The operator's door closes an opening of 211 × 424 mm in a flat 1.5 mm cabinet panel on a cleanroom vehicle, and it lies flush with that panel. From the door's lower left corner, it carries an 8 inch touch screen at (105, 299), held from behind on four M3 studs 150 × 146 mm apart, and a 92 mm fan at (124, 115) with screws 82.5 mm apart and a grille in front. A quarter-turn latch with an 18 mm barrel sits at (32, 187). Two 40 mm hinges stand at the right edge, at heights of 90 and 379 mm. Screen, fan and grille weigh 0.8 kg; 120 doors a year.

The door lies flush in a 1.5 mm panel and carries under a kilogram, so a flat sheet of the same 1.52 mm steel will do. DC01 is cut by laser in one pass with all its openings, and hinge leaves can be welded to its back.

It measures 205 × 421 mm. That leaves 1.5 mm at the top, bottom and latch side, and more at the hinges.

The screen shows through a window of 162 × 126 mm, smaller than its frame, so the cut edge covers the frame. An 88 mm round hole serves the fan and leaves metal under its rim for the four screws. The latch has an 18.3 mm hole.

The four stud holes are reamed to 3 mm, because the studs are pressed in and no screw head may show beside the screen. Hands touch this door, so outline and window are broken by 0.3 mm on both faces before the powder coat.

The part in FreeCAD (millimetres):

```python
"""Door, seen from outside. x runs from the vehicle's middle and y from the floor, so its lower left corner lies at (-40, 443); z = 0 is its back."""

import FreeCAD as App
import Part
from FreeCAD import Vector

SKIN = 1.52
EDGE_BREAK = 0.3  # brushed onto the cut edges of covers and large plates, before they are coated
CLEAR = {2.5: 2.9, 3: 3.4, 4: 4.5, 5: 5.5, 6: 6.6, 8: 9, 10: 11}  # clearance holes
BARREL_HOLE = 18.3
DOOR_X = (-40, 165)
DOOR_Z = (443, 864)
SCREEN_AT, SCREEN_WINDOW, SCREEN_STUDS = (65, 742), (162, 126), (150, 146)
FAN_AT = (84, 558)
FAN = 92
FAN_SCREWS = 82.5
LATCH_AT = (-8, 630)


def grid(at, size):
    return [(at[0] + i * size[0] / 2, at[1] + k * size[1] / 2) for i in (-1, 1) for k in (-1, 1)]


def holes(d, points):
    """A plain hole through the sheet at each point."""
    return [Part.makeCylinder(d / 2, SKIN + 2, Vector(u, v, -1)) for u, v in points]


def window(at, size, r=2):
    """A rounded opening through the sheet."""
    corner = Vector(at[0] - size[0] / 2, at[1] - size[1] / 2, -1)
    block = Part.makeBox(size[0], size[1], SKIN + 2, corner)
    return block.makeFillet(r, [e for e in block.Edges if e.BoundBox.ZLength > 1])


def panel(u, v):
    return Part.makeBox(u[1] - u[0], v[1] - v[0], SKIN, Vector(u[0], v[0], 0))


def break_edges(sheet):
    """Breaks the outline and the openings of a sheet on both its faces; round holes are left."""
    rims = [e for e in sheet.Edges if e.BoundBox.ZLength < 0.01 and len(e.Vertexes) == 2]
    return sheet.makeChamfer(EDGE_BREAK, rims)


def make_door():
    cuts = [window(SCREEN_AT, SCREEN_WINDOW)]
    cuts += holes(FAN - 4, [FAN_AT])
    cuts += holes(CLEAR[4], grid(FAN_AT, (FAN_SCREWS,) * 2))
    cuts += holes(BARREL_HOLE, [LATCH_AT])
    cuts += holes(3, grid(SCREEN_AT, SCREEN_STUDS))
    door = panel(DOOR_X, DOOR_Z).cut(cuts)
    return break_edges(door)


result = make_door()
Part.show(result)
```
